We need the front plate of a small control unit that gets hosed down. Seen from the front, x runs to the left and z up, in mm from the machine's datum.

- It closes a housing with its outline at x 27–91.5 and z 1–55.6, arched to z 58, corner radius 5.5. The rim is 2.5 wide, with screw columns inside it.
- M3 screws to the housing's support: x 31 and 87.5, z 5.5 and 39. To the housing: (44, 53.5), (74.5, 53.5), (59.25, 5.5).
- Three M12 connectors at z 24.4: x 37.75 and 80.75 with 12 shells, x 59.25 with a 15 shell. Each shell has two upright flats, 11 or 14 apart, and stands 16 out from the inner face. Behind the plate, a flange 2.8 wider than the shell carries the connector's own seal and lies against the inner face. A 2 thick nut clamps it, and 8 of shell must stay free for the cable.
- Tightening a cable must not turn a connector.
- A 2 mm light pipe at (70, 18.2).
- Target IP65; 20,000 a year.

The lid is a flat moulding in PBT with 30% glass, 4 mm thick. With the nut's 2 mm, that leaves 10 mm of each connector shell free for its cable. All holes run straight through, so the tool needs no slides.

Sealing decides the inner face. A groove 1.5 mm wide and 1.2 deep takes a rubber bead 1.5 mm high, squeezed 20% when the lid meets the rim. The groove follows the rim but passes on the inner side of every screw column. Water that comes in along a screw therefore stays outside the seal. Under the groove 2.8 mm of wall remains.

The connector holes are 0.3 mm larger than the shells and have flats 11.2 and 14.2 mm apart. These flats, not the solder joints on the board, take the torque when a cable is tightened. The nut draws the flange's seal against the inner face, which keeps out water that enters round the shell. Seven plain 3.4 mm holes pass the screws, and a 2.1 mm hole takes the light pipe. The pipe is loose in it by 0.1 mm, so it must be glued in with a sealant all round; otherwise it can fall out, and water gets in.

The model, in CadQuery:

```python
"""Serial lid."""

import cadquery as cq

LENGTH = 110
WALL = 2.5
M3_CLEAR = 3.4
GROOVE_W = 1.5
GROOVE_H = 1.2
LAND = 1.6
BOARD_Z = 13.8
BOARD_T = 1.6
BOARD_TOP = BOARD_Z + BOARD_T
LAMP_Z = 18.2
LAMP_D = 2
UNIT_X, UNIT_Z, UNIT_EAVES, UNIT_CROWN, UNIT_R = (27, 91.5), 1, 55.6, 58, 5.5
LID_T = 4
UNIT_SCREWS, COLUMN_R = [(x, z) for x in (31, 87.5) for z in (5.5, 39)], 4.9
LID_SCREWS = [(44, 53.5), (74.5, 53.5), (sum(UNIT_X) / 2, 5.5)]  # into the housing, so that no screw is over 34 from the next
M12_PITCH = 21.5
M12_RISE = 9
M12_SHELL, M12_FLAT = 15, 1  # the female's outer thread, and what the two flats take off each shell
M12_X = [sum(UNIT_X) / 2 + k * M12_PITCH for k in (-1, 0, 1)]
STATUS_X = M12_X[2] - M12_PITCH / 2


def span(u0, u1, v0, v1, r):
    """A rounded block, as deep as the groove, given by its edges in (x, z)."""
    return (
        cq.Workplane("XZ", origin=((u0 + u1) / 2, 0, (v0 + v1) / 2))
        .rect(u1 - u0, v1 - v0)
        .extrude(-GROOVE_H)
        .edges("|Y")
        .fillet(r)
    )


def unit_outline(inset=0):
    wire = (
        cq.Workplane("XZ")
        .moveTo(UNIT_X[0], UNIT_EAVES)
        .lineTo(UNIT_X[0], UNIT_Z)
        .lineTo(UNIT_X[1], UNIT_Z)
        .lineTo(UNIT_X[1], UNIT_EAVES)
        .threePointArc((sum(UNIT_X) / 2, UNIT_CROWN), (UNIT_X[0], UNIT_EAVES))
        .close()
        .val()
    )
    outline = cq.Workplane("XZ").add(wire.fillet2D(UNIT_R, wire.Vertices())).toPending()
    return outline.offset2D(-inset) if inset else outline


def unit_room(inset):
    """The outline drawn in, and led round the inner side of each screw's column."""
    room = unit_outline(inset).extrude(-GROOVE_H)
    r = COLUMN_R - WALL + inset
    for x, z in UNIT_SCREWS:
        x0, x1 = sorted((x, min((0, LENGTH), key=lambda end: abs(end - x))))
        room = room.cut(span(x0 - r, x1 + r, z - r if z > BOARD_Z else -2 * r, z + r, r - 0.1))
    for x, z in LID_SCREWS:
        z0, z1 = (z, LENGTH) if z > BOARD_Z else (-r, z)
        room = room.cut(span(x - r, x + r, z0 - r, z1 + r, r - 0.1))
    return room


def lid_bead(width):
    return unit_room(LAND - width / 2).cut(unit_room(LAND + width / 2))


lid = (
    unit_outline()
    .extrude(-LID_T)
    .pushPoints(UNIT_SCREWS + LID_SCREWS)
    .circle(M3_CLEAR / 2)
    .cutBlind(-LID_T)
)
for x, shell in zip(M12_X, (12, M12_SHELL, 12)):
    socket = cq.Workplane("XZ", origin=(x, 0, BOARD_TOP + M12_RISE))
    flats = socket.rect(shell - M12_FLAT + 0.2, 2 * shell).extrude(-LID_T)  # flats take the torque of nut and plug
    hole = cq.Workplane("XZ", origin=(x, 0, BOARD_TOP + M12_RISE)).circle(shell / 2 + 0.15).extrude(-LID_T)
    lid = lid.cut(hole.intersect(flats))
lamp = cq.Workplane("XZ", origin=(STATUS_X, 0, LAMP_Z)).circle(LAMP_D / 2 + 0.05).extrude(-LID_T)
lid = lid.cut(lamp).cut(lid_bead(GROOVE_W))

result = lid
```
